The moulded PVC skirt of a robot is fixed to its floor plate by eight blocks inside the hem. This one sits at the rear, to the right of the middle, where the wall is neither flat nor upright.

- Wall: 4 mm PVC. Its inner face leans inwards by about 4 degrees going up and curves away by less than 1 mm over 30 mm. Its exact surface is supplied as data.
- Floor plate: 5 mm steel under the block, with a slot of 10 × 5.5 mm that points at the wall. The slot's middle is 15.4 mm inside the wall's inner face.
- An M4 × 12 screw with a 1.6 mm washer comes up through the slot. It is undone whenever the skin is lifted off.
- Load: about 15 N of the skin's weight, and knocks from shoes.
- No mark may show on the outside of the wall.
- One per robot, ten a year.

No screw may show outside, so the block is bonded to the wall and takes its screw from below. A flat block would touch this wall only at the two ends of its top edge. Its outer face is therefore cut to the wall's own surface, 0.1 mm clear for the adhesive, which printing gives at no extra cost. ABS bonds well to PVC with methacrylate adhesive.

The block starts as 30 × 24 × 16 mm and is printed solid, which gives a bond of about 30 × 16 mm for a load of 15 N and the knocks. The screw is undone again and again, so it runs in a brass insert, M4 × 8, melted into a 5 mm hole. The hole is 11 mm deep and leaves 5 mm of plastic above. The screw reaches 12 − 1.6 − 5 = 5.4 mm into the insert. The hole sits 4 mm inward of the block's middle, over the slot.

The part in build123d (millimetres):

```python
"""Right rear block."""

import math
from functools import cache
from build123d import *

WALL = 4
BOND = 0.1  # bond line
SKIN_ROWS = (
    (-289, -240, 292, -240, 263, 274, 48, 116, 30, 22),
    (-287, -110, 285, -110, 263, 268, 48, 136, 30, 22),
    (-285, 20, 278, 20, 263, 262, 48, 156, 30, 22),
    (-285, 150, 268, 150, 263, 256, 48, 176, 30, 20),
    (-282, 280, 240, 280, 263, 246, 50, 186, 28, 18),
    (-270, 390, 198, 390, 264, 231, 52, 182, 25, 14),
    (-251, 500, 146, 500, 264, 209, 53, 174, 23, 12),
    (-224, 620, 84, 620, 265, 187, 54, 160, 24, 10),
    (-191, 740, 53, 740, 267, 169, 55, 156, 28, 8),
    (-148, 850, 58, 850, 268, 158, 56, 164, 32, 8),
    (-112, 935, 73, 935, 270, 154, 56, 174, 34, 8),
    (-83, 995, 87, 995, 262, 136, 56, 184, 33, 6),
    (-56, 1045, 99, 1045, 176, 86, 62, 195, 20, 3),
    (-23, 1095, 113, 1095, 90, 52, 70, 200, 8, 1),
    (19, 1155, 138, 1155, 59, 51, 70, 200, 2, 1),
    (57, 1215, 170, 1220, 57, 56, 70, 200, 1, 1),
    (86, 1266, 216, 1298, 62, 62, 70, 200, 1, 1),
    (94, 1304, 243, 1385, 68, 66, 70, 200, 0, 0),
    (93, 1324, 222, 1468, 83, 77, 70, 120, 0, 0),
    (85, 1331, 156, 1506, 96, 90, 70, 88, 0, 0),
    (68, 1327, 63, 1492, 103, 101, 70, 66, 0, 0),
    (42, 1314, 15, 1452, 107, 107, 70, 38, 0, 0),
    (12, 1286, -15, 1404, 107, 107, 70, 30, 0, 0),
    (-26, 1248, -55, 1340, 107, 107, 60, 30, 0, 0),
    (-63, 1196, -105, 1260, 107, 107, 50, 26, 0, 0),
    (-92, 1167, -135, 1212, 101, 101, 48, 28, 0, 0),
    (-110, 1147, -156, 1174, 71, 71, 48, 48, 0, 0),
)
BILL_TIP = (-136, 1155)
SECTION_SPANS = 12  # from the middle of the breast to the middle of the back
HEM_BLOCK = (30, 24, 16)
HEM_SCREW_Y = -4
FLOOR_Z = 31
FLOOR_T = 5
FLOOR_TOP = FLOOR_Z + FLOOR_T
INSERT = {3: 6, 4: 8}  # length
UP = (Align.CENTER, Align.CENTER, Align.MIN)


def half_section(yf, zf, yb, zb, wf, wb, rf, rb, cf, cb):
    """Control points of half a section: crowned breast, corner, flank, corner, crowned back."""
    depth = math.hypot(yb - yf, zb - zf)
    flank = depth - cf - cb
    front = min(rf, 0.46 * flank)
    ends = []
    for w, other, r, b, crown in ((wf, wb, rf, front, cf), (wb, wf, rb, min(rb, 0.92 * flank - front), cb)):
        a = min(r, 0.9 * w)
        ends.append([(x, crown * (x / w) ** 2 / depth) for x in (0, (w - a) / 2, w - a, w - 0.57 * a)]
                    + [(w + (other - w) * d / flank, (crown + d) / depth) for d in (0.57 * b, b)])
    ahead, behind = ends[0], [(x, 1 - f) for x, f in ends[1][::-1]]
    middle = [(p + q) / 2 for p, q in zip(ahead[-1], behind[0])]
    return [(x, yf + (yb - yf) * f, zf + (zb - zf) * f) for x, f in (*ahead, middle, *behind)]


@cache
def skin_net():
    net = [half_section(*row) for row in SKIN_ROWS]
    tip = [(0.55 * x, *BILL_TIP) for x, _, _ in net[-1]]
    net += [tip, [tuple(2 * t - p for t, p in zip(*pair)) for pair in zip(tip, net[-1])]]
    return [[(-row[1][0], *row[1][1:]), *row, (-row[-2][0], *row[-2][1:])] for row in net]


def weights(at, count):
    """First control point, weights and their slopes of a uniform cubic B-spline."""
    first = min(int(at), count - 4)
    t = at - first
    return (first, ((1 - t) ** 3 / 6, t ** 3 / 2 - t * t + 2 / 3, (t + t * t - t ** 3) / 2 + 1 / 6, t ** 3 / 6),
            (-(1 - t) ** 2 / 2, 1.5 * t * t - 2 * t, t + 0.5 - 1.5 * t * t, t * t / 2))


def skin_point(along, around, depth):
    net = skin_net()
    (i, ws, ds), (j, wt, dt) = weights(along, len(net)), weights(around, len(net[0]))
    point, up, across = (Vector([sum(a * b * net[i + m][j + n][c] for m, a in enumerate(u) for n, b in enumerate(v)) for c in range(3)])
                         for u, v in ((ws, wt), (ds, wt), (ws, dt)))
    return point - across.cross(up).normalized() * depth


def skin_curve(along, depth, flat=False):
    """The left half of a section, at that depth under the skin."""
    steps = [k / 2 for k in range(2 * SECTION_SPANS + 1)]
    points = [skin_point(along, t, depth) for t in steps]
    if flat:
        normal = (points[-1] - points[0]).cross(Vector(1, 0, 0)).normalized()
        points = [p - normal * normal.dot(p - points[0]) for p in points]
    ends = [Vector(way * 100 * skin_point(along, t, depth).X, 0, 0) for way, t in ((1, 0.01), (-1, SECTION_SPANS - 0.01))]
    return Edge.make_spline(points, ends, parameters=steps, scale=False)


@cache
def hull(depth=0):
    """The whole swan as one solid, at that depth under the skin."""
    last = len(SKIN_ROWS) - 1
    stations = [k / 3 for k in range(3 * last)] + [last - 0.22] + [last - 0.1] * (abs(depth) < 1)
    curves = [skin_curve(s, depth, s in (stations[0], stations[-1])) for s in stations]
    return Solid.make_loft([Wire([curve, curve.mirror(Plane.YZ)]) for curve in curves])


def on_skin(start, way, depth=0):
    """The tangent plane where a line from outside first meets the skin: z outward, x level."""
    point, normal = min(hull(depth).find_intersection_points(Axis(start, way)), key=lambda hit: (hit[0] - Vector(start)).length)
    return Plane(point, x_dir=Vector(0, 0, 1).cross(normal), z_dir=normal)


@cache
def on_flank(side, y, z):
    return on_skin((400 * side, y, z), (-side, 0, 0))


@cache
def on_back(x, z):
    return on_skin((x, 400, z), (0, -1, 0))


@cache
def on_breast(x, z):
    return on_skin((x, -400, z), (0, 1, 0))


@cache
def hem_spots(side):
    """The blocks that hold one side of the body on the floor plate: y points out of the wall."""
    z, spots = FLOOR_TOP + HEM_BLOCK[2] / 2, []
    for wall, gap in ((on_breast(side * 70, z), 0.2), (on_flank(side, -110, z), 0.2), (on_flank(side, 80, z), 0.3), (on_back(side * 118, z), -0.6)):
        out = Vector(wall.z_dir.X, wall.z_dir.Y, 0).normalized()
        middle = wall.origin - out * (WALL + gap + HEM_BLOCK[1] / 2)
        spots.append(Plane((middle.X, middle.Y, FLOOR_TOP), x_dir=out.cross(Vector(0, 0, 1))))
    return spots


@cache
def make_hem_block():
    with BuildPart() as block:
        Box(*HEM_BLOCK, align=UP)
        with Locations((0, HEM_SCREW_Y)):
            Cylinder(2.5, INSERT[4] + 3, align=UP, mode=Mode.SUBTRACT)
    return block.part


@cache
def make_left_rear_block():
    """A hem block whose face follows the curved, leaning wall."""
    with BuildPart() as block:
        add(make_hem_block())
        add(hem_spots(1)[-1].to_local_coords(hull(WALL + BOND)), mode=Mode.INTERSECT)
    return block.part


with BuildPart() as block:
    mirror(make_left_rear_block(), about=Plane.YZ)

result = block.part
```
